Under a spray drone's tank, this bar joins the left and right landing legs at the front and carries the front half of the tank. Positions count from its middle.

- Two tank saddles, 64 mm long with a 25.2 mm bore, slide on from the ends and are bonded at 123 mm to each side.
- Two leg joints take the ends in 25.2 mm bores, which begin at 201 mm. The bar must stop short of 250 mm, where the leg tubes' sleeves open.
- A 5 mm cross pin in each joint, at 222 mm; the two pins are parallel. They are driven out when the tank has to come off.
- Load: 600 N down at each saddle, with a full tank at 2 g.
- Wet with spray and fertiliser.

One per aircraft, 200 a year.

The saddles and joints all slide on from the ends, so the bar has to be plain and straight, 25 mm outside. That makes it sawn tube with two drilled holes, and only wall and material are open.

Taking the pins as supports, each saddle's 600 N acts 99 mm inside one, which gives 59 N m. A 2 mm wall has a section modulus of 770 mm³, so the stress is 77 MPa, under a third of what 6061-T6 yields at. Solid bar would weigh nearly three and a half times as much.

The bar is 488 mm long. Each end sits 43 mm deep in its joint and stops 6 mm short of the limit. The pin holes lie 22 mm from the ends, where there is little bending. They are drilled in one jig, which keeps them parallel. Anodising protects the tube from fertiliser.

The model, in CadQuery:

```python
"""Front crossbar."""

import cadquery as cq

BAR_D = 25
BAR_WALL = 2
BAR_PIN_X = 222
FRONT_BAR_END = 244
SPRING_PIN_D = 5

tube = (
    cq.Workplane("YZ")
    .circle(BAR_D / 2)
    .circle(BAR_D / 2 - BAR_WALL)
    .extrude(FRONT_BAR_END, both=True)
)

holes = (
    cq.Workplane("XY")
    .pushPoints([(-BAR_PIN_X, 0), (BAR_PIN_X, 0)])
    .circle(SPRING_PIN_D / 2)
    .extrude(BAR_D / 2 + 1, both=True)
)

result = tube.cut(holes)
```
